- Upper cooking surface of a contact grill, and the frame on which its lid hinges.
- Datum: rear edge x 0, centreline y 0, lid shell's rim z 0 (mm).
- Hinge pins on the axis x 9, z −29.5: 6.4 mm shanks, 5 long, pressed in from the inner side; 9 mm collars seat at y ±103.4.
- With the lid open, each pin pulls 210 N away from the plate.
- Anything reaching down to the pins passes notches at y ±96.5 to ±122, open behind, front edge at x 20.5.
- Two wires in a 4.8 mm sleeve run from the plate's back out through each pin, hidden and dry.
- Heater: 6.6 mm tube, 815 W, loop 120 × 180.
- Thermostat: 16 mm face, M3 holes 23.8 apart; must feel the heater quickly.
- Also on the back: heat shield, M3 screws at (130, ±58), seat z 8.5; earth tag, M4 screw at (48, 0), seat z 7; 5 mm thermal fuse, lying across the grill at (178, −30), its clip's M3 screw at (166, −30), seat z 5.5.
- Shell screws, 3.5 mm tapping: (26, ±70) at z 6.8; (222, ±70) at z 8.7.
- 300,000 a year.

I cast the hinge arms with the plate, in aluminium A380. Bolted arms would put joints in the wet zone and across the wire path. The cooking side is PTFE coated.

Each arm is 18 mm wide and hollow, with a core open only to the plate's back, where the sleeve enters. Its side walls are 2.5 mm, but the inner one thickens to about 5 mm round the pin, to hold the whole shank. The seat is drilled and reamed straight from outside, through both walls; a plug closes the outer hole.

An arm's pull would bend a 2 mm skin, so two 2.2 mm gussets per arm lead it about 60 mm forward, and the plate keeps a thicker edge there.

The thermostat's pad is cast to the heater channel, so heat reaches the sensor through solid metal. Blind bosses take the shell screws and leave the cooking face unbroken.

The model, in FreeCAD:

```python
"""Upper plate."""

import FreeCAD as App
import Part
from FreeCAD import Vector
from math import radians, sin, tan

HALF = 142  # half the width of the plate
SKIN = 2  # of the plate
GAP = 0.8  # air between a shell's rim and its plate
CAST_PILOT = 3.1
ARM_PIVOT = (9, -29.5)  # in the lid
ARM_Y, ARM_W = 112, 18
ARM_IN, ARM_OUT = ARM_Y - ARM_W / 2, ARM_Y + ARM_W / 2
ARM = [(1, -2), (1.4, -6.5, 1.2), (3, -7.5), (3.5, -35, 5.4), (14.5, -35, 5.4), (14.8, -23), (18, -19.5), (18.5, -2)]  # no waist above the eye
ARM_CORE = [(4.8, 1), (5.6, -33, 3.1), (12.4, -33, 3.1), (12.7, -21.5), (15.8, -18), (16.3, 1)]
ARM_WALL, EYE_Y, EYE_TOP = 2.5, 108.4, -23  # the inner wall is thicker round the pin
SHANK_D = 6.4
GUSSET, GUSSET_T = [(3, -2), (3.3, 4.5, 1), (22, 4.5, 10), (62, -2)], 2.2  # lead an arm's load into the plate
UPPER_FACE = -3.5
UPPER_BACK = UPPER_FACE + SKIN
UPPER_RIM = -8
RIM_X, RIM_Y, RIM_TOP = 30, 134, 3.1
RIB_H, RIB_W, RIB_PITCH, RIBS, RIB_X = 3.5, 5.2, 14.5, 17, (42, 226)
RECESS_X = (19, 233)  # the upper plate keeps its full edge thickness at the arms
UPPER_TOP = [(0, -GAP), (242.5, -GAP, 9), (248, -20)]
UPPER_CORE = [(-5, -2.5), (241.5, -2.5, 8), (246.7, -20)]  # the middle of its wall
UPPER_UNDER = [(0, UPPER_FACE), (240.4, UPPER_FACE, 6.5), (245.5, -20)]
HEATER_X, HEATER_L, HEATER_W, HEATER_R = 130, 120, 180, 25
TUBE_D, TUBE_Z, HEATER_GAP = 6.6, 4.3, 24
LIP_T, LIP_SET = 1.6, 2  # the channel's lips: their height as staked
SHIELD_Z = 10
SHIELD_SCREWS = [(HEATER_X, y) for y in (-58, 58)]
SHIELD_RESTS = [(HEATER_X + dx, y) for dx in (-38, 38) for y in (-66, 66)]
BOSS_H = 7
EARTH, EARTH_H = (48, 0), 8.5
STAT_X, STAT_D, STAT_PAD, STAT_EARS, STAT_HOLES = 169, 16, 3.5, 4.2, 23.8
FUSE_X = 178
FUSE_Y = -30
FUSE_D = 5
CLIP_X = 166
CHANNEL_X = HEATER_X + HEATER_L / 2 - TUBE_D / 2 - 1  # in the inner wall of its front leg
FUSE_Z = BOSS_H - FUSE_D / 2 + 0.35  # the clip is sprung by 0.35
PITCH, RUN_OUT = {3: 0.5, 4: 0.7}, 1.1
STAT_SCREWS = [(STAT_X + s * STAT_HOLES / 2, 0) for s in (-1, 1)]
SHARED_TAPS = [*[(x, y, SHIELD_Z, 3, 6.5) for x, y in SHIELD_SCREWS], (*EARTH, EARTH_H, 4, 8), (CLIP_X, FUSE_Y, BOSS_H, 3, 6.4)]
UPPER_TAPS = SHARED_TAPS + [(x, y, STAT_EARS, 3, 5.5) for x, y in STAT_SCREWS]
PILOT_DEPTH = 8.5
LID_SCREWS = [(x, y, z) for x, z in ((26, 6.8), (222, 8.7)) for y in (-70, 70)]  # tops of the plate's bosses

ORIGIN, X, Y, Z = Vector(0, 0, 0), Vector(1, 0, 0), Vector(0, 1, 0), Vector(0, 0, 1)


def outline(corners):
    """A face in the xz plane through corners (x, z), or (x, z, radius)."""
    points = [Vector(c[0], 0, c[1]) for c in corners]
    count = len(points)
    arcs, starts, ends = [], [], []
    for k, corner in enumerate(corners):
        here = points[k]
        start = end = here
        arc = None
        if len(corner) == 3:
            radius = corner[2]
            before = (points[k - 1] - here).normalize()
            after = (points[(k + 1) % count] - here).normalize()
            half = before.getAngle(after) / 2
            start = here + before * (radius / tan(half))
            end = here + after * (radius / tan(half))
            middle = here + (before + after).normalize() * (radius / sin(half) - radius)
            arc = Part.Arc(start, middle, end).toShape()
        arcs.append(arc)
        starts.append(start)
        ends.append(end)
    edges = []
    for k in range(count):
        if arcs[k]:
            edges.append(arcs[k])
        edges.append(Part.LineSegment(ends[k], starts[(k + 1) % count]).toShape())
    return Part.Face(Part.Wire(edges))


def across(corners):
    """A side profile (x, z), extruded across the grill."""
    return outline(corners).translated(Vector(0, -200, 0)).extrude(Vector(0, 400, 0))


def under(line, to=-100):
    """The side profile between a line and the height `to`."""
    return [*line, (line[-1][0], to), (line[0][0], to)]


def wedge(length, width, height, dx, dy):
    """A block that stands on the origin; each side leans in by dx or dy at the top."""
    x, y = length / 2, width / 2
    solid = Part.makeWedge(-x, 0, -y, dy - y, dx - x, x, height, y, y - dy, x - dx)
    return solid.rotated(ORIGIN, X, 90)


def block(x0, x1, y0, y1, z0, z1, draft=0, r=0):
    """A block that has its sizes at z0 and narrows toward z1."""
    length, width, h = x1 - x0, y1 - y0, abs(z1 - z0)
    inset = h * tan(radians(draft))
    if r:
        parts = [wedge(length - 2 * r, width, h, 0, inset)]
        for k, (sx, sy) in enumerate([(1, 1), (-1, 1), (-1, -1), (1, -1)]):
            corner = Part.makeCone(r, r - inset, h, ORIGIN, Z, 90).rotated(ORIGIN, Z, 90 * k)
            parts.append(corner.translated(Vector(sx * (length / 2 - r), sy * (width / 2 - r), 0)))
        solid = wedge(length, width - 2 * r, h, inset, 0).multiFuse(parts).removeSplitter()
    else:
        solid = wedge(length, width, h, inset, inset)
    if z1 < z0:
        solid = solid.rotated(ORIGIN, X, 180)
    return solid.translated(Vector((x0 + x1) / 2, (y0 + y1) / 2, z0))


def post(x, y, d, z0, z1, draft=0):
    """A boss or hole that has its diameter at z0 and narrows toward z1 (widens, if the draft is negative)."""
    h, start, along = abs(z1 - z0), Vector(x, y, z0), Vector(0, 0, 1 if z1 > z0 else -1)
    if draft:
        return Part.makeCone(d / 2, d / 2 - h * tan(radians(draft)), h, start, along)
    return Part.makeCylinder(d / 2, h, start, along)


def rod(d, start, along, length):
    return Part.makeCylinder(d / 2, length, Vector(*start), Vector(*along))


def both(*solids):
    """The solids and their mirror images on the other side of the grill."""
    return [*solids, *[s.mirror(ORIGIN, Y) for s in solids]]


def blended(solid, land, radius=1):
    """A solid that stands on z = 0, filleted into a thin land of the face below it."""
    whole = solid.fuse(land).removeSplitter()

    def at_foot(edge):
        middle = edge.valueAt((edge.FirstParameter + edge.LastParameter) / 2)
        return abs(middle.z) < 1e-6 and solid.distToShape(Part.Vertex(middle))[0] < 1e-4

    return whole.makeFillet(radius, [e for e in whole.Edges if at_foot(e)])


def on_face(part):
    """Turned over, from z = 0 onto the cooking face."""
    return part.rotated(ORIGIN, X, 180).translated(Vector(0, 0, UPPER_FACE))


def along_heater(section):
    """A section about the heater's centre, swept round its loop."""
    rear, front, y = HEATER_X - HEATER_L / 2, HEATER_X + HEATER_L / 2, HEATER_W / 2
    x0, x1, y1 = rear + HEATER_R, front - HEATER_R, y - HEATER_R  # centres of the bends
    end = Vector(0, y1 - HEATER_GAP, 0)
    legs = [
        (end, Vector(x0, y1, 0)),
        (Vector(x1 - x0, 0, 0), Vector(x1, y1, 0)),
        (Vector(0, -2 * y1, 0), Vector(x1, -y1, 0)),
        (Vector(x0 - x1, 0, 0), Vector(x0, -y1, 0)),
    ]
    down = Vector(0, 0, -1)
    section = section.translated(Vector(rear, HEATER_GAP, TUBE_Z))
    solids = []
    for leg, centre in legs:
        solids.append(section.extrude(leg))
        section = section.translated(leg)
        solids.append(section.revolve(centre, down, 90))
        section = section.rotated(centre, down, 90)
    solids.append(section.extrude(end))
    return solids[0].multiFuse(solids[1:])


def heater_tube():
    """The tube, with a flat on top that clears the lips"""
    r = TUBE_D / 2
    x, z = r / 2, r * sin(radians(60))
    left, right = Vector(-x, 0, z), Vector(x, 0, z)
    arc = Part.Arc(left, Vector(0, 0, -r), right).toShape()
    flat = Part.LineSegment(right, left).toShape()
    return along_heater(Part.Face(Part.Wire([arc, flat])))


def lip_section():
    """A lip stands upright on each wall of the channel as cast; a punch that backs its outside upsets it onto the heater"""
    r, draft = TUBE_D / 2, LIP_SET * tan(radians(2))
    foot, top = r + LIP_T, r + LIP_T - draft
    return outline([(-foot, 0), (foot, 0), (top, LIP_SET), (-top, LIP_SET)])


def heater_channel():
    """On the plate's back"""
    rear, front, y, side = HEATER_X - HEATER_L / 2, HEATER_X + HEATER_L / 2, HEATER_W / 2, TUBE_D / 2 + 2.3
    channel = (
        block(rear - side, front + side, -y - side, y + side, -0.5, TUBE_Z, 5, HEATER_R + side)
        .cut(block(rear + side - 0.4, front - side + 0.4, -y + side - 0.4, y - side + 0.4, TUBE_Z, -1, 5, HEATER_R - side + 0.4))
        .cut(block(rear - 10, rear + 10, -HEATER_GAP - 4, HEATER_GAP + 4, TUBE_Z + 1, -1, 5))
    )
    channel = blended(channel, block(rear - 8, front + 8, -y - 8, y + 8, 0, -0.5), 0.8)
    ends = block(rear - 10, rear + 10, -HEATER_GAP - 5.5, HEATER_GAP + 5.5, TUBE_Z + 5, 0, 5)
    lips = along_heater(lip_section()).cut(ends)
    return channel.fuse(lips).removeSplitter().cut(heater_tube()).removeSplitter()


def rim(height, rear):
    """Round three sides of a cooking face, standing on z = 0."""
    inner = RIM_Y - RIM_TOP
    wall = block(rear, 270, -RIM_Y, RIM_Y, -0.5, height, 8, 12).cut(block(rear + RIM_TOP, 280, -inner, inner, height, -1, 12, 9))
    flat = wall.common(block(0, RIB_X[1] + 4, -HALF, HALF, -1, 20))
    foot = blended(flat, block(rear - 2, RIB_X[1] + 6, -RIM_Y - 2, RIM_Y + 2, 0, -0.5))
    return wall.fuse(foot).removeSplitter()


def ribs():
    """Blended into the cooking face at z = 0."""
    length, inset = RIB_X[1] - RIB_X[0], RIB_H * tan(radians(18))
    end = Part.makeCone(RIB_W / 2, RIB_W / 2 - inset, RIB_H, ORIGIN, Z, 180)
    ends = [end.rotated(ORIGIN, Z, -90 * s).translated(Vector(s * length / 2, 0, 0)) for s in (-1, 1)]
    rib = wedge(length, RIB_W, RIB_H, 0, inset).multiFuse(ends).removeSplitter()
    rib = rib.makeFillet(1, [e for e in rib.Edges if e.CenterOfMass.z > RIB_H - 0.001])
    x, y = length / 2 + 4.5, 4.5
    one = blended(rib, block(-x, x, -y, y, 0, -0.5))
    return [one.translated(Vector(sum(RIB_X) / 2, (k - RIBS // 2) * RIB_PITCH, 0)) for k in range(RIBS)]


def bosses(taps):
    return [post(x, y, d + 3.2, top, -0.5, -2) for x, y, top, d, depth in taps]


def blind_boss(x, y, height):
    """Cored for a screw of a shell"""
    return post(x, y, 7, height, -0.5, -2)


def back_features(taps):
    """The heater's channel, the tapped bosses, the fuse's bed and the heat shield's rests"""
    y0, y1 = FUSE_Y - 7, FUSE_Y + 7
    bed = block(FUSE_X - 3.1, FUSE_X + 3.1, y0, y1, -0.5, FUSE_Z - 1.4, 3).cut(rod(FUSE_D, (FUSE_X, y0 - 1, FUSE_Z), (0, 1, 0), 16))
    pad = block(FUSE_X, CHANNEL_X, y0 - 1, y1 + 1, -0.5, 1.6, 3)
    return [heater_channel(), *bosses(taps), bed, pad, *[post(x, y, 3, SHIELD_Z, -0.5, -2) for x, y in SHIELD_RESTS]]


def tapped(taps):
    return [post(x, y, d, top, top - depth).fuse(post(x, y, d - PITCH[d], top, top - depth - RUN_OUT)) for x, y, top, d, depth in taps]


def plate_recess():
    return block(*RECESS_X, SKIN - HALF, HALF - SKIN, 0, UPPER_BACK, 5, 6)


def arm_core():
    """A blind pocket from the plate's back, for the wires"""
    core = across(ARM_CORE).common(block(-9, 30, ARM_IN + ARM_WALL, ARM_OUT - ARM_WALL, 1, -40, 1.5))
    return core.cut(block(-9, 30, ARM_IN, EYE_Y, EYE_TOP, -40, -1.5))


def make_upper_plate():
    arm = across(ARM).common(block(-9, 30, ARM_IN, ARM_OUT, -2, -40, 1))
    plate = (
        across([*UPPER_TOP, *UPPER_UNDER[::-1]])
        .common(block(-0.1, 290, -HALF, HALF, -GAP, -21, 1.5, 18))
        .cut(plate_recess())
    )
    upper_rim = on_face(rim(UPPER_FACE - UPPER_RIM, RIM_X - 1)).common(across(under(UPPER_CORE)))
    plate = plate.multiFuse([upper_rim, *both(arm)]).removeSplitter()
    # on the back
    back = [*back_features(UPPER_TAPS), *[blind_boss(x, y, z - UPPER_BACK) for x, y, z in LID_SCREWS]]
    back += [post(STAT_X, 0, STAT_D, STAT_PAD, -0.5, -3), block(STAT_X, CHANNEL_X, -7, 7, -0.5, 2.2, 3)]
    gussets = [across(GUSSET).common(block(0, 70, y, y + GUSSET_T, -2, 6, 2)) for y in (ARM_IN, ARM_OUT - GUSSET_T)]
    plate = plate.multiFuse([*[s.translated(Vector(0, 0, UPPER_BACK)) for s in back], *both(*gussets)]).removeSplitter()
    pilots = [post(x, y, CAST_PILOT, z, z - PILOT_DEPTH, 1.5) for x, y, z in LID_SCREWS]
    plate = plate.cut([*both(arm_core()), *pilots])
    plate = plate.multiFuse([on_face(rib) for rib in ribs()]).removeSplitter()
    pin_holes = both(rod(SHANK_D, (ARM_PIVOT[0], ARM_IN, ARM_PIVOT[1]), (0, 1, 0), ARM_W))
    holes = [hole.translated(Vector(0, 0, UPPER_BACK)) for hole in tapped(UPPER_TAPS)]
    return plate.cut([*pin_holes, *holes]).removeSplitter()


result = make_upper_plate()
Part.show(result)
```
